- Holds motor, front shaft bearing and reducer of a robot's shoulder joint on one axis.
- z = 0 at the reducer's rear face, positive toward the output.
- Reducer: centring bore Ø100. Twelve M6 screws on Ø158, first at 15°, clamp it and this part to the arm's casting.
- Casting: Ø170 bore, seat at z = -8, Ø140 way behind.
- Front bearing 45 x 58 x 7 at z = -8 to -1, bonded in; it takes thrust both ways. A Ø49 snap ring turns just ahead of it.
- Shaft seal 45 x 55 x 4 ahead of that, against the reducer's oil.
- Stator Ø114.9 x 44, front end at z = -10, bonded.
- Rear plate: spigot Ø114.94 x 2.5, face Ø131 at z = -57.5; four M4 screws on Ø123 at 45° reach 10.5 mm past it.
- Reducer reaction 700 N m peak; about 105 W of heat to the casting.
- 300 a year.

Stator, bearing and reducer must share one axis, so all their seats belong in one piece; stator bore, bearing seat and outer rim are cut in one chucking. Turned 6061-T6 bar allows that, and leads the heat from the stator to the casting.

The piece is a Ø131 tube with an 8 mm wall and an 8 mm flange of Ø169.86 at its front. The wall leaves 2 mm on each side of the M4 threads, which are 13 mm deep. The flange is clamped between reducer and casting: at 700 N m each M6 position holds 700 / 0.079 / 12 = 738 N by friction.

A web closes the tube's front and holds the bearing. The bearing stops against a 1.5 mm lip, whose Ø51 bore clears the snap ring. The seal's Ø55 bore lies ahead of the lip, in a Ø66 hub.

A Ø99.94 spigot, 2.5 mm high, centres the reducer. The stator stops against a ledge of Ø111, at the depth that the motor needs.

The part in build123d (millimetres):

```python
"""Motor housing 40. Here z = 0 is the seam between the joint's two links, 49 mm ahead of the reducer's rear face, which lies at z = -49."""

import math
from dataclasses import dataclass, replace
from functools import cache
from build123d import *

PILOT_PLAY = 0.06
BEARING_PLAY = 0.03
CORNER_GROOVE = 1.4
LEAD_IN = 0.5
PITCH = {2.5: 0.45, 3: 0.5, 4: 0.7, 5: 0.8, 6: 1, 8: 1.25, 16: 1.5}
TAP_DRILL = {2.5: 2.05, 3: 2.5, 4: 3.3, 5: 4.2, 6: 5, 8: 6.8, 16: 14.5}
CLEARANCE = {2.5: 2.9, 3: 3.4, 4: 4.5, 5: 5.5, 6: 6.6}
HEAD = {2.5: 4.5, 3: 5.5, 4: 7, 5: 8.5, 6: 10}  # ISO 4762
DRILL_POINT = 118
SPIGOT = 2.5
BEARING_LIP = 1.5
WAVE_WASHER = 0.5
CLIP_THICK = 0.7
CLIP_PLAY = 0.05
CLIP_GROOVE = 0.8
CLIP_DEPTH = 0.5
MOTOR_SCREWS, MOTOR_SCREW_START = 4, 45
STANDOFF_HEIGHT = 6
ENCODER_DISC, ENCODER_GAP, READER_THICK = 3.5, 0.5, 2
HEAT_PLATE_THICK = 5.5
BRAKE_STEP = 1
THERMAL_PAD_GAP = 1.2


@dataclass(frozen=True)
class Board:
    """A ring-shaped servo drive; sockets stand at (radius, angle), and cables of these diameters pass its hole at lane_r."""
    name: str
    kit: str  # of standoffs, screws and grommet
    d: float
    hole: float
    circle: float
    screw: float
    notch: float
    lane_r: float
    cables: tuple
    sockets: tuple

    def socket(self, name):
        return next((r, a) for n, r, a in self.sockets if n == name)


LARGE_BOARD = Board("Large", "Large", 84, 34, 74, 3, 10, 9, (("power", 6), ("bus", 4), ("user", 6), ("air", 6), ("feed", 7)),
                    (("motor", 37, 90), ("power in", 34, 166), ("power out", 33, 200), ("bus in", 36, 262), ("bus out", 36, 286), ("encoder", 36, 316), ("brake", 36, 342)))
HEAVY_BOARD = replace(LARGE_BOARD, name="Heavy", d=112, circle=100, notch=13,
                      sockets=(("motor", 47, 90), ("power in", 46, 180), ("bus in", 49, 264), ("bus out", 49, 284), ("encoder", 49, 312), ("brake", 49, 334)))


@dataclass(frozen=True)
class Size:
    """One size of joint module. Z is its axis, 0 at the seam, and the output looks toward +Z."""
    name: int
    gear_d: float  # hat-type strain wave unit with its crossed roller bearing
    gear_circle: float
    gear_ring: float
    output_d: float
    output_circle: float
    output_proud: float
    sleeve_d: float
    cam_width: float
    screw: float
    cord: float  # of the O-rings
    back_groove: float  # bore of the O-ring groove in the flexspline's back
    face_groove: float  # and of that in the circular spline's face, if it has one
    gear_screw_length: float
    link_screw_length: float
    dowel: float
    dowel_length: float
    seam_seal: float
    seat_play: float  # of the module in its castings
    wall: float  # motor housing flange
    seat_ring: float  # tapped ring of the casting
    seat_bore: float
    flange: float  # output flange
    hub: float
    link_flange: float
    link_hole: float
    housing_d: float
    stator_d: float
    stator_length: float
    rotor_d: float
    bearing: tuple  # name, bore, outside, width
    rotor_seat: float
    nose_d: float
    nose_press: float  # under wave generator and brake hub: twice the tolerance of the ground seat
    shaft_bore: float
    shaft_seal: tuple  # outside, width
    nose_seal_d: float
    tube_d: float
    tube_wall: float
    brake_length: float
    motor_screw: float
    motor_screw_length: float
    lead_r: float
    lead_d: float
    board: Board
    land: tuple  # length and width of the heat plate's lands, and of their pads
    lands: tuple  # x, y and turn of each: as near under a half bridge as encoder and plug pins allow
    reliefs: tuple = ()  # angles

    gear_screws, output_screws = 12, 16
    groove = property(lambda s: CORNER_GROOVE * s.cord)
    gear_front = property(lambda s: -(s.seam_seal + s.screw + 2))
    gear_back = property(lambda s: s.gear_front - s.gear_ring)
    seat = property(lambda s: s.gear_back - s.wall)
    output_face = property(lambda s: s.gear_front + s.output_proud)
    flange_face = property(lambda s: s.output_face + s.flange)
    link_back = property(lambda s: s.flange_face + s.link_flange)
    spot_d = property(lambda s: s.output_circle + HEAD[s.screw] + 3)
    sleeve_bore = property(lambda s: s.sleeve_d - 2)
    spline_bore = property(lambda s: s.sleeve_d + 0.5)
    cam_front = property(lambda s: s.output_face - SPIGOT - 1.5)
    cam_back = property(lambda s: s.cam_front - s.cam_width)
    journal = property(lambda s: s.bearing[1])
    bearing_d = property(lambda s: s.bearing[2])
    bearing_width = property(lambda s: s.bearing[3])
    race_d = property(lambda s: s.journal + (s.bearing_d - s.journal) / 3)
    lip_bore = property(lambda s: math.ceil(s.race_d + 1))
    seal_width = property(lambda s: s.shaft_seal[1])
    clip_wall = property(lambda s: s.seat + s.bearing_width + CLIP_THICK + CLIP_PLAY)
    clip_groove = property(lambda s: (s.journal - 2 * CLIP_DEPTH, s.clip_wall - CLIP_GROOVE, s.clip_wall))  # diameter, from, to
    clip_d = property(lambda s: math.floor(s.race_d))
    hub_front = property(lambda s: s.seat + s.bearing_width + BEARING_LIP + s.seal_width)
    stator_front = property(lambda s: s.seat - 2)
    housing_end = property(lambda s: s.stator_front - s.stator_length - SPIGOT - 1)
    rear_bearing = property(lambda s: s.housing_end + SPIGOT - s.bearing_width)
    plate_back = property(lambda s: s.rear_bearing - WAVE_WASHER - 2)
    brake_back = property(lambda s: s.plate_back - s.brake_length)
    shaft_end = property(lambda s: s.brake_back - ENCODER_GAP - ENCODER_DISC)
    shaft_nose = property(lambda s: s.output_face - SPIGOT + s.seal_width)
    reader_back = property(lambda s: s.shaft_end - ENCODER_GAP - READER_THICK)
    tube_end = property(lambda s: s.reader_back - ENCODER_GAP - ENCODER_DISC)
    tube_front = property(lambda s: s.flange_face + s.hub - 2)
    tube_bore = property(lambda s: s.tube_d - 2 * s.tube_wall)
    board_face = property(lambda s: s.reader_back - STANDOFF_HEIGHT)
    motor_circle = property(lambda s: (s.housing_d + s.stator_d) / 2)
    brake_pilot = property(lambda s: s.housing_d - 2 * BRAKE_STEP)
    heat_plate_back = property(lambda s: s.brake_back - HEAT_PLATE_THICK)
    reader_d = property(lambda s: s.nose_d + 14)
    reader_foot = property(lambda s: 2 * s.board.screw + 1)
    land_face = property(lambda s: s.board_face + THERMAL_PAD_GAP)


SIZE_40 = Size(40, gear_d=170, gear_circle=158, gear_ring=33, output_d=135, output_circle=122, output_proud=20, sleeve_d=102, cam_width=16,
               screw=6, cord=1.5, back_groove=140, face_groove=106, gear_screw_length=55, link_screw_length=30, dowel=5, dowel_length=16,
               seam_seal=8, seat_play=0.14, wall=8, seat_ring=16, seat_bore=140, flange=10, hub=8, link_flange=10, link_hole=90, housing_d=131, stator_d=115, stator_length=44, rotor_d=72,
               bearing=("6809", 45, 58, 7), rotor_seat=48, nose_d=42, nose_press=0.04, shaft_bore=37, shaft_seal=(55, 4), nose_seal_d=52, tube_d=35, tube_wall=2,
               brake_length=22, motor_screw=4, motor_screw_length=45, lead_r=50, lead_d=10, board=HEAVY_BOARD,
               land=(20, 10), lands=((-33, 21.5, 0), (0, 36.5, 0), (33, 21.5, 0)))


def polar(r, angle):
    return r * math.cos(math.radians(angle)), r * math.sin(math.radians(angle))


def bolt_circle(d, count, start=None):
    return [polar(d / 2, (180 / count if start is None else start) + k * 360 / count) for k in range(count)]


def turned(points, breaks=(), size=LEAD_IN, rounds=(), radius=0):
    """A body of revolution about Z from corners (diameter, z); breaks and rounds name the corners that are chamfered and filleted."""
    with BuildPart() as body:
        with BuildSketch(Plane.XZ) as half:
            Polygon(*[(d / 2, z) for d, z in points], align=None)
            corner = lambda k: half.vertices().sort_by_distance((points[k][0] / 2, points[k][1], 0))[0]
            if breaks:
                chamfer([corner(k) for k in breaks], size)
            if rounds:
                fillet([corner(k) for k in rounds], radius)
        revolve(axis=Axis.Z)
    return body.part


def rod(d, z0, z1):
    return Solid.make_cylinder(d / 2, abs(z1 - z0), Plane.XY.offset(min(z0, z1)))


def drilled_depth(thread, depth):
    return depth + math.ceil(3 * PITCH[thread])


@cache
def tapped(thread, depth):
    """A blind tapped hole that goes down from z = 0."""
    core, floor = TAP_DRILL[thread], -drilled_depth(thread, depth)
    point = core / 2 / math.tan(math.radians(DRILL_POINT / 2))
    return turned([(0, 0), (0, floor - point), (core, floor), (core, -depth), (thread, -depth), (thread, 0)])


def at_spots(plane, spots, shape, z=0):
    return [plane.location * Pos(x, y, z) * shape for x, y in spots]


def motor_spots(s): return bolt_circle(s.motor_circle, MOTOR_SCREWS, MOTOR_SCREW_START)


def motor_tap_depth(s): return math.ceil(s.motor_screw_length - (s.housing_end - s.heat_plate_back)) + 2


s = SIZE_40

pilot, spigot, hub, lip, bore = s.gear_d - s.seat_play, s.sleeve_bore - PILOT_PLAY, s.bearing_d + 8, s.seat + s.bearing_width, s.bearing_d + BEARING_PLAY
with BuildPart() as housing:
    add(turned([(s.stator_d, s.housing_end), (s.housing_d, s.housing_end), (s.housing_d, s.seat), (pilot, s.seat), (pilot, s.gear_back),
                (spigot, s.gear_back), (spigot, s.gear_back + SPIGOT), (hub, s.gear_back + SPIGOT), (hub, s.hub_front), (s.shaft_seal[0], s.hub_front),
                (s.shaft_seal[0], lip + BEARING_LIP), (s.lip_bore, lip + BEARING_LIP), (s.lip_bore, lip), (bore, lip), (bore, s.seat),
                (s.stator_d - 4, s.seat), (s.stator_d - 4, s.stator_front), (s.stator_d, s.stator_front)], breaks=(0, 1, 3, 4, 6, 8, 9, 14)))
    add(at_spots(Plane.XY, bolt_circle(s.gear_circle, s.gear_screws), rod(CLEARANCE[s.screw], s.seat, s.gear_back)), mode=Mode.SUBTRACT)
    add(at_spots(Plane.XY, motor_spots(s), Rot(180, 0, 0) * tapped(s.motor_screw, motor_tap_depth(s)), s.housing_end), mode=Mode.SUBTRACT)

result = housing.part
```
